A wood stove's door carries a soft glass-fibre rope, and something on the stove's front must press into it to keep air out. That is this part. Measure from the flat steel front plate, which it is welded to.

- With the door shut, the door's back face is 28.5 mm in front of the plate.
- The rope is 22 mm thick on the door. Its middle line is a rectangle 491 × 384 mm with corners of 14 mm radius.
- Sink 3 to 4 mm into the rope all the way round, without gaps.
- An ash lip lies on the plate below; its top edge is 198 mm under the rope's middle.
- It gets hot, and the door is pushed against it several times a day.
- 1,500 a year.

The rope's face stands 28.5 − 22 = 6.5 mm off the plate. A rim 10 mm high therefore sinks 3.5 mm, or 16% of the rope's thickness.

It is S235 flat bar, 10 × 3 mm, bent across its thin side into a closed frame that stands on edge. A 3 mm edge presses a narrow line into the rope, so a light push on the door gives a firm seal. Cutting the frame from plate would waste the whole middle.

The bar's middle line follows the rope's, 491 × 384 mm, with all four corners at 14 mm radius so that one bending tool makes them. The ends meet in the middle of the lower side, on a straight, with a 0.2 mm gap that is welded shut as the rim is welded on. The outside reaches 193.5 mm below the middle, which clears the ash lip by 4.5 mm. Paint follows welding.

The model, in CadQuery:

```python
"""Door rim."""

import cadquery as cq

BAR_W = 12
BAR_X = 228.5
BAR_Z = 175
ROPE_D = 22
ROPE_R = 14
HOOP_T = 3
HOOP_SEAM = 0.2
RIM_H = 10
ROPE = (2 * BAR_X + BAR_W + ROPE_D, 2 * BAR_Z + BAR_W + ROPE_D)
RIM = (*ROPE, ROPE_R, RIM_H)


def make_hoop(width, height, r, depth):
    """Flat bar on edge, bent to a frame; its ends meet in its lower side, and are welded shut as it is welded on."""
    inside = (
        cq.Workplane("XY")
        .rect(width - HOOP_T, height - HOOP_T)
        .extrude(depth)
        .edges("|Z")
        .fillet(r - HOOP_T / 2)
    )
    seam = cq.Workplane("XY").center(0, -height / 2).rect(HOOP_SEAM, 2 * HOOP_T).extrude(depth)
    return (
        cq.Workplane("XY")
        .rect(width + HOOP_T, height + HOOP_T)
        .extrude(depth)
        .edges("|Z")
        .fillet(r + HOOP_T / 2)
        .cut(inside)
        .cut(seam)
    )


result = make_hoop(*RIM)
```
